We need 1,200 gripper fingers a year, two for each robot. Users will change them for shapes of their own, so one should come off with a single key and without opening the gripper.

Each stands on a sliding steel jaw. Zero is the jaw's top face, at its M4 thread. The jaw is a rail 6.8 mm wide that runs toward the other finger and ends 8 mm outside the thread. The guide below it starts 5 mm under zero. With the gripper open, the threads of the two jaws are 60 mm apart.

Workpieces are 34 to 38 mm across and weigh up to 1.5 kg. They are held between 8 and 41 mm above zero, by rubber pads of 12 x 9 x 3 mm that must stand 42 mm apart when open. The work mustn't turn in the grip. Each jaw presses with 45 N. Dry rooms.

A finger that users copy should be simple, so it is milled from 16 mm square 6061 bar and anodised. It is 44 mm long.

A groove in its foot, 6.85 mm wide and 1 mm deep, fits over the jaw's rail and keeps the finger square. One M4 x 30 screw holds it, sunk 20 mm from the tip, so the finger is changed from the front. The screw reaches 7 mm into the jaw. At the tip, 45 N × 43 mm = 1.9 N m tries to lift one edge of the foot. Over 8 mm that is about 240 N, well below an M4's preload.

Two recesses, 2 mm deep and 23 mm apart, take a pad each. With two pads the work can't swivel as it could on one. The pads stand 1 mm proud of faces 44 mm apart, which gives the 42 mm. Between recess and screw counterbore 2 mm of metal remains.

The model, in CadQuery:

```python
"""Finger.

z runs toward the tip, and y = 0 is midway between the two fingers. The brief's zero, the jaw's top face at its thread, lies at (0, 30, 111).
"""

import cadquery as cq

FINGER_W, FINGER_T, TIP_T, OPENING = 16, 110, 154, 44
CLEARANCE = {2.5: 2.9, 3: 3.4, 4: 4.5, 5: 5.5, 8: 9}
COUNTERBORES = {2.5: 5.3, 3: 6.4, 4: 8}  # a head has twice the room that its shank has
NECK_W = 7
GRIP_PAD = (12, 9, 2.5)
GRIP_PAD_SUNK = 2
GRIP_PAD_TS = (124, 147)

JAW_TOP = FINGER_T + 1
FINGER_AT = (0, (OPENING + FINGER_W) / 2)


def finger_groove(length=FINGER_W):
    return (
        cq.Workplane("XY", origin=(*FINGER_AT, FINGER_T))
        .rect(NECK_W - 0.15, length)
        .extrude(JAW_TOP - FINGER_T)
    )


def pad_recesses():
    w, h, r = GRIP_PAD
    outlines = (
        cq.Sketch()
        .push([(0, t) for t in GRIP_PAD_TS])
        .rect(w + 0.8, h + 0.8)
        .reset()
        .vertices()
        .fillet(r + 0.4)
    )
    return (
        cq.Workplane("XZ", origin=(0, OPENING / 2, 0))
        .placeSketch(outlines)
        .extrude(-GRIP_PAD_SUNK)
    )


finger = (
    cq.Workplane("XY", origin=(*FINGER_AT, FINGER_T))
    .rect(FINGER_W, FINGER_W)
    .extrude(TIP_T - FINGER_T)
    .cut(finger_groove())
    .cut(pad_recesses())
)

# a finger is changed from its tip; the groove keeps it square
finger = (
    finger.faces(">Z")
    .workplane(origin=(*FINGER_AT, TIP_T))
    .cboreHole(CLEARANCE[4], COUNTERBORES[4], 20)
)

result = finger
```
